A robot vacuum's dust bin lifts straight up out of a close-fitting well, is opened over a waste bin and closed again, perhaps daily; this is its top, and also what the user takes hold of. Taking the bin's rim and centre as zero, the bin is 156 x 131 outside with 22 mm corners and a 1.6 wall. On its left and right sides, 0.5 ahead of the centre, a lug 10 wide stands out 1.4 and ends 11.5 below the rim. Fingers and fastenings have room there out to 93 from the centre, 20 to front and rear, and down to 15.3. The lid above presses at 1.6 over the rim. A filter frame inside ends level with the rim and must be kept down. Inside, the bin is 35.9 deep from 7 ahead of the centre to the inlet at 47, but at most 13 deep behind that. Full, the bin weighs about 2 N. Make 100,000 a year, and let the user see the dust.

Seeing the dust asks for a clear plastic, and daily snapping for a tough one, so it is moulded in clear ABS.

The plate is 1.6 thick, exactly the height under the lid, and its flat underside keeps the filter frame down. A skirt 2.5 deep fits inside the rim with 0.1 of play.

A handle on top has no room, so the grip goes downward: two wells, 20 x 32 and 13 deep, with a 7 mm bar between them for thumb and finger. Their undersides reach 13 below the rim, so they lie over the deep front part.

On each side a leaf 1.5 thick hooks under the lug. It bends by about 0.85 over 11.7 mm: 3 x 1.5 x 0.85 / (2 x 11.7²) = 1.4 % strain, modest enough for repeated use, though not at a sharp corner. The leaf is 20 wide against the lug's 10, so a fingernail gets behind its ends to open it. A window over each barb lets the mould form it without a slide. It also leaves the leaf hanging by its two ends, each 4.7 wide, and in a sharp inner corner under the plate daily bending could start a crack there. So these corners are rounded by 0.5; of the 1.5 of room beside the lug, 1 is left to the bin's wall.

The part in build123d (millimetres):

```python
"""Bin cover, placed as in the machine: the bin's rim is at z = 56 and its centre at y = -16.5; the front is +y."""

from build123d import *

DRAFT = 0.6  # degrees, on leaves and windows
SKIN_DRAFT = 1  # degrees, on the finger wells
THIN = 1.6  # plate, finger wells and the bin's own wall
BIN_W = 156
BIN_BACK = -82
BIN_FRONT = 49
BIN_R = 22
BIN_HIGH = 41.4
BIN_TOP = 56
GRIP, GRIP_BAR, GRIP_Y = (20, 32, 13), 7, 10  # two finger wells in the bin's cover: width, length, depth; the bar between them
LATCH_Y, LATCH_W, LATCH_Z, LATCH_OUT, LATCH_BARB, LATCH_PLAY = -16, 10, 44.5, 1.4, 0.95, 0.2
LATCH_LEAF = 20  # a nail goes behind its wings
LATCH_ROOT = 0.5  # radius between leaf and plate, against cracks from daily bending


def pads(w, l, r, *spots):
    with BuildSketch() as sketch:
        with Locations(*(spots or [(0, 0)])):
            RectangleRounded(w, l, r) if r else Rectangle(w, l)
    return sketch.sketch


def span(x0, x1, y0, y1, r=0):
    return pads(x1 - x0, y1 - y0, r, ((x0 + x1) / 2, (y0 + y1) / 2))


def outline(*corners):
    """A polygon; a third number rounds that corner."""
    with BuildSketch() as sketch:
        with BuildLine():
            Polyline(*[c[:2] for c in corners], close=True)
        make_face()
        for x, y, r in [c for c in corners if len(c) > 2]:
            fillet(sketch.vertices().sort_by_distance((x, y))[0], r)
    return sketch.sketch


def prism(sketch, z0, z1, draft=None):
    """The sketch at full size on z0, drawn to z1 with its sides leaning in. Sides up to 3 high stay square."""
    draft = DRAFT * (abs(z1 - z0) > 3) if draft is None else draft
    solids = [Solid.extrude(face.moved(Pos(0, 0, z0)), (0, 0, z1 - z0)) for face in sketch.faces()]
    root = Plane((0, 0, z0), z_dir=(0, 0, z1 - z0))
    return Part([s.draft([f for f in s.faces() if abs(f.normal_at().Z) < 0.5], root, draft) if draft else s for s in solids])


def put(sketch, z0, z1, draft=None):
    add(prism(sketch, z0, z1, draft))


def along_y(sketch, y0, y1):
    """A sketch of (x, z) drawn from y0 to y1."""
    return Part([Solid.extrude(Plane.XZ.offset(-y0) * face, (0, y1 - y0, 0)) for face in sketch.faces()])


def mirrored(x, y):
    return [(-x, y), (x, y)]


def bin_plan(grow=0):
    return span(-BIN_W / 2 - grow, BIN_W / 2 + grow, BIN_BACK - grow, BIN_FRONT + grow, BIN_R + grow)


def latch_windows():
    """Open above each barb."""
    return prism(pads(2.4, LATCH_W + 0.6, 0, *mirrored(BIN_W / 2 + LATCH_OUT - 0.8, LATCH_Y)), BIN_TOP + THIN, LATCH_Z - LATCH_PLAY)


def grip_wells(wall):
    """Thumb and finger pinch the bar between them."""
    w, l, depth = GRIP
    return prism(pads(w + 2 * wall, l + 2 * wall, 5 + wall, *mirrored((GRIP_BAR + w) / 2, GRIP_Y)), BIN_TOP + THIN, BIN_TOP + THIN - depth - wall, SKIN_DRAFT)


x, ledge, tip = BIN_W / 2 + LATCH_OUT + 0.1, LATCH_Z - LATCH_PLAY, BIN_HIGH + 0.4
with BuildPart() as cover:
    put(bin_plan() + pads(2 * x + 3, LATCH_LEAF, 0, (0, LATCH_Y)), BIN_TOP, BIN_TOP + THIN)
    put(bin_plan(-THIN - 0.1) - bin_plan(-THIN - 1.3), BIN_TOP, BIN_TOP - 2.5)
    add(grip_wells(THIN))
    add(grip_wells(0), mode=Mode.SUBTRACT)
    put(pads(1.5, LATCH_LEAF, 0, *mirrored(x + 0.75, LATCH_Y)), BIN_TOP, tip)
    half = LATCH_LEAF / 2 - 0.01  # within the leaf's drafted ends
    corner = along_y(outline((x - 1, BIN_TOP + 1), (x - 1, BIN_TOP), (x, BIN_TOP, LATCH_ROOT), (x, BIN_TOP - LATCH_ROOT - 0.1), (x + 1, BIN_TOP + 1)), LATCH_Y - half, LATCH_Y + half)
    add([corner, corner.mirror(Plane.YZ)])
    barb = along_y(outline((x + 0.5, ledge), (x - LATCH_BARB, ledge), (x - LATCH_BARB, ledge - 0.5), (x + 0.5, tip)), LATCH_Y - LATCH_W / 2, LATCH_Y + LATCH_W / 2)
    add([barb, barb.mirror(Plane.YZ)])
    add(latch_windows(), mode=Mode.SUBTRACT)

result = cover.part
```
